Needed: the bearing seat in a grapple housing's side wall, on which a jaw swings through 76 degrees. We build 800 a year.

Measured from the housing's middle plane:
- The wall is 10 thick, from 142 to 152, with an ear of 43 mm radius round the pivot.
- The jaw's two plates stand to either side, with faces at 123 and 175. They must not rub.
- A 40 mm pin runs in a pressed-in wrapped bush, 44 outside and 50 long.
- The load is 80 kN square to the pin when gripping, and up to 160 kN when one tooth is pried outward near full opening.
- The two seats at one end of the housing share an axis, and the jaw jams if they are out of line.

A 44 mm bush straight in a 10 mm wall would have a fifth of its length supported. I therefore weld a sleeve through the wall, 50 long like the bush. Centred between the jaw's plates, it leaves 1 mm of play on each side.

It is 60 across, so the wall round the bush is 8 mm. That spreads 160 kN over 60 x 10 mm of the wall's hole: 267 MPa. Outside it, 13 mm of the ear remains.

S355 welds readily, and hollow bar saves drilling. The sleeve is turned with its bore undersize, then bored to 44 in line with its partner after welding, since the heat moves both. Chamfers of 1 mm lead the bush in from either end.

CAD program (build123d, mm):

```python
"""Pivot boss. z runs along the pin from the sleeve's middle, which stands 149 from the housing's middle plane."""

from build123d import *

BUSH_OD = 44
BUSH_L = 50
EDGE = 1                             # lead-in chamfers
BOSS_D = 60


def half_section(points):
    """The (radius, z) outline of a turned piece."""
    with BuildSketch(Plane.XZ) as sketch:
        with BuildLine():
            Polyline(*points, close=True)
        make_face()
    return sketch.sketch


def outside(d, z0, z1, c0=EDGE, c1=EDGE):
    """A turned diameter from z0 up to z1, with its chamfers."""
    r = d / 2
    return ([(r - c0, z0)] if c0 else []) + [(r, z0 + c0), (r, z1 - c1)] + ([(r - c1, z1)] if c1 else [])


def inside(d, z0, z1, c0=EDGE, c1=EDGE):
    """A bore from z0 up to z1, with its chamfers."""
    r = d / 2
    return ([(r + c0, z0)] if c0 else []) + [(r, z0 + c0), (r, z1 - c1)] + ([(r + c1, z1)] if c1 else [])


def turned(outer, inner=None):
    """The section between an outer and an inner profile, both listed upward."""
    return half_section(outer + (inner or [(0, outer[0][1]), (0, outer[-1][1])])[::-1])


with BuildPart() as boss:
    revolve(turned(outside(BOSS_D, -BUSH_L / 2, BUSH_L / 2), inside(BUSH_OD, -BUSH_L / 2, BUSH_L / 2)), Axis.Z)

result = boss.part
```
